The pump of a pool robot needs a rotor that moves 13 m³/h of chlorinated water straight up against 0.06 bar, at 2,500 rpm, anticlockwise seen from above, and no more than 0.15 N m. Its shaft, 8 mm thick, stands upright: from a shoulder up, it has one flat 3.3 mm from the axis over 15 mm, and an M4 thread in its end. The round duct about it is 64 mm wide, a shaft seal's housing ends 2.5 mm below the shoulder, and a guard spans the outlet 39 mm above it. Fine grit passes with the water. 50,000 a year.

Much flow at little pressure calls for a propeller, not a centrifugal wheel. Four blades of 62 mm leave about 1 mm to the duct. Each rises 10 mm over 76 degrees, a pitch of 47 mm. Without slip, that would move 0.047 × 41.7 × 0.0028 m² = 0.0055 m³/s, 20 m³/h; working at 13 leaves the slip that builds pressure.

Four times 76 is 304 degrees, so no blade overlaps the next. The rotor therefore comes out of a plain two-part mould, whose parting climbs along the blades, without slides.

The pressure puts about 18 N on the disc, 4.5 N a blade. At the root, where the 2.2 mm blade stands steep, that gives roughly 10 MPa, which PP-GF30 carries in water for a long time.

The hub is 16 mm thick and 18 high. A D-shaped bore takes the torque on the shaft's flat, and 3 mm of end wall lets an M4 screw pull the hub down.

CAD program (build123d, mm):

```python
"""Impeller."""

import math
from build123d import *

WALL = 3
DRAFT = 0.7  # degrees
DOWN = (0, 0, -1)
CLEAR = {2.2: 2.6, 2.9: 3.3, 3: 3.4, 3.5: 4, 4: 4.4, 4.2: 4.7}
SHAFT_D = 8
SHAFT_FLAT = 3.3
IMPELLER_D = 62
HUB_D = 16
HUB_H = 18
BLADES = 4
BLADE_ARC = 76
BLADE_RISE = 10
BLADE_T = 2.2


def outline(points, plane=Plane.XY, corners=()):
    """A polygon on a plane; corners lists (index, radius)."""
    face = Face(Wire.make_polygon(points))
    for index, radius in corners:
        face = face.fillet_2d(radius, [face.vertices().sort_by_distance(points[index])[0]])
    return plane * (face if face.normal_at().Z > 0 else -face)


def facing(at, way, x_dir=None):
    return Plane(at, x_dir or ((0, 1, 0) if abs(way[0]) > 0.9 else (1, 0, 0)), way)


def cone(at, way, d, length, draft=DRAFT):
    """A round shape, d across at its foot, that narrows along way."""
    if not draft:
        return Solid.make_cylinder(d / 2, length, facing(at, way))
    return Solid.make_cone(d / 2, d / 2 - length * math.tan(math.radians(draft)), length, facing(at, way))


def turned(profile, corners=(), mode=Mode.ADD):
    """Revolves a profile of (radius, height) about Z."""
    revolve(outline(profile, Plane.XZ, corners), Axis.Z, mode=mode)


def d_section(d, flat, plane):
    """A round of diameter d with one flat, so far from its middle."""
    with BuildSketch(plane) as section:
        Circle(d / 2)
        with Locations((flat + d / 2, 0)):
            Rectangle(d, 2 * d, mode=Mode.SUBTRACT)
    return section.sketch


def blade_sections(inner, outer, under, over):
    """Radial sections along one blade, from so far under to so far over its middle."""
    steps = [k / 4 for k in range(5)]
    return [outline([(inner, z - under), (outer, z - under), (outer, z + over), (inner, z + over)], Plane.XZ.rotated((0, 0, -BLADE_ARC * t))) for t in steps for z in [3 + BLADE_RISE * t]]


def under_blade():
    return Solid.make_loft([face.outer_wire() for face in blade_sections(HUB_D / 2 - 1.5, IMPELLER_D / 2 + 5, 2 * BLADE_RISE, 0)])


bore_h = HUB_H - WALL
with BuildPart() as part:
    turned([(CLEAR[4] / 2, 0), (HUB_D / 2, 0), (HUB_D / 2 - 0.15, HUB_H - 3), (HUB_D / 2 - 2.5, HUB_H), (CLEAR[4] / 2, HUB_H)])
    # Under the blades the hub's draft runs the other way
    with PolarLocations(0, BLADES):
        add(under_blade() - cone((0, 0, HUB_H), DOWN, HUB_D - 0.5, 2 * HUB_H), mode=Mode.SUBTRACT)
    blade = loft(blade_sections(HUB_D / 2 - 1, IMPELLER_D / 2, BLADE_T / 2, BLADE_T / 2), mode=Mode.PRIVATE)
    with PolarLocations(0, BLADES):
        add(blade)
    extrude(d_section(SHAFT_D, SHAFT_FLAT, Plane.XY.offset(bore_h)), -bore_h, taper=-0.55, mode=Mode.SUBTRACT)

result = part.part
```
